Three push keys sit in the top of a desk gadget, each above a small switch. Heights count down from the case's top face.
- Opening: 4.3 mm square with 0.75 mm corners, through a 2.05 mm wall. The key is inserted from inside and mustn't fall out.
- Switch plunger: tip 3.7 mm down, on the key's axis; 1.6 N, 0.25 mm travel. It may carry about 6 N.
- A rubber disc, 2.2 mm across, 1.5 mm thick and 16 N/mm stiff, lies between key and plunger.
- A circuit board's edge, 3.8 mm down and 1.65 to 2.85 mm ahead of the axis, can serve as a stop.
- A guide face stands 2.85 mm ahead of the axis.
- A thumb may press with 50 N.
- The key must be found by touch.
- 90,000 a year.

Fifty newtons must bypass a switch that bears six, so the cap needs its own stop. Its flange is 5.4 mm square and 0.9 mm thick, and its underside rests 3.2 mm down. After 0.6 mm it lands on the board's edge. The rubber has then given 0.35 mm, and with a disc of 16 N/mm the plunger would feel 0.35 x 16 = 5.6 N. With the flange flat, the contact with the board is about 5.5 mm², so even the full 50 N makes only 9 MPa, which ABS bears. But the stop lies ahead of the axis, so the cap tips back until its shank meets the opening's top edge and its flange the guide face. That takes up 0.33 mm of play over 3.8 mm of height, and on the axis the cap sinks another 0.33 / 3.8 x 1.65 = 0.14 mm. The plunger would then feel 0.49 x 16 = 7.8 N, which is 1.8 N too much. A seat 0.15 mm deeper would cut this to 5.4 N, but the switch would then close only 0.1 mm before the stop. So the disc's designer is asked for a softer rubber, of 10 N/mm instead of 16: the plunger then feels 0.49 x 10 = 4.9 N, and the switch still closes after 0.16 + 0.25 = 0.41 mm, short of the stop. The disc keeps its size, so the cap's seat suits it. Tolerances can add to the tilt; that needs a test.

The same flange overlaps the opening by 0.55 mm a side and keeps the cap in. The shank is 4 mm square, with 0.15 mm of play a side, and stands 1.6 mm proud with rounded edges.

A seat 1 mm deep holds the disc. It is 2.6 mm wide, since squeezed rubber bulges. Moulding suits 90,000 a year.

The part in OpenSCAD (millimetres):

```openscad
// Key cap. Upright; Z = 0 is the underside of its flange.

$fn = 96;

DRAFT = 0.6;  // degrees, on the shank
KEY = 4.0;
KEY_R = 0.6;
KEY_EDGE_R = 0.4;
KEY_PROUD = 1.6;
KEY_FLANGE = 5.4;
KEY_FLANGE_THICK = 0.9;
KEY_FREE = 0.25;
KEY_WALL = 2.05;  // the top wall, with its draft, over the flange
CUSHION_SEAT_D = 2.6;
CUSHION_SUNK = 1.0;

eps = 0.01;

module rounded_square(size, r) {
    offset(r = r) square(size - 2 * r, center = true);
}

// One corner of the shank: a cone that leans in by the draft, its top edge rounded.
module shank_corner(height) {
    arc_z = height - KEY_EDGE_R;
    arc_x = KEY_R - arc_z * tan(DRAFT) - KEY_EDGE_R / cos(DRAFT);
    steps = $fn / 4;
    rotate_extrude()
        polygon(concat(
            [[0, -eps], [KEY_R, -eps], [KEY_R, 0]],
            [for (i = [0 : steps])
                let (a = DRAFT + (90 - DRAFT) * i / steps)
                [arc_x + KEY_EDGE_R * cos(a), arc_z + KEY_EDGE_R * sin(a)]],
            [[0, height]]
        ));
}

module shank() {
    corner = KEY / 2 - KEY_R;
    hull()
        for (x = [-corner, corner], y = [-corner, corner])
            translate([x, y, 0])
                shank_corner(KEY_FREE + KEY_WALL + KEY_PROUD);
}

difference() {
    union() {
        translate([0, 0, KEY_FLANGE_THICK]) shank();
        // flange
        linear_extrude(KEY_FLANGE_THICK) rounded_square(KEY_FLANGE, KEY_R);
    }
    // the cushion's seat
    translate([0, 0, -eps])
        cylinder(d = CUSHION_SEAT_D, h = CUSHION_SUNK + eps);
}
```
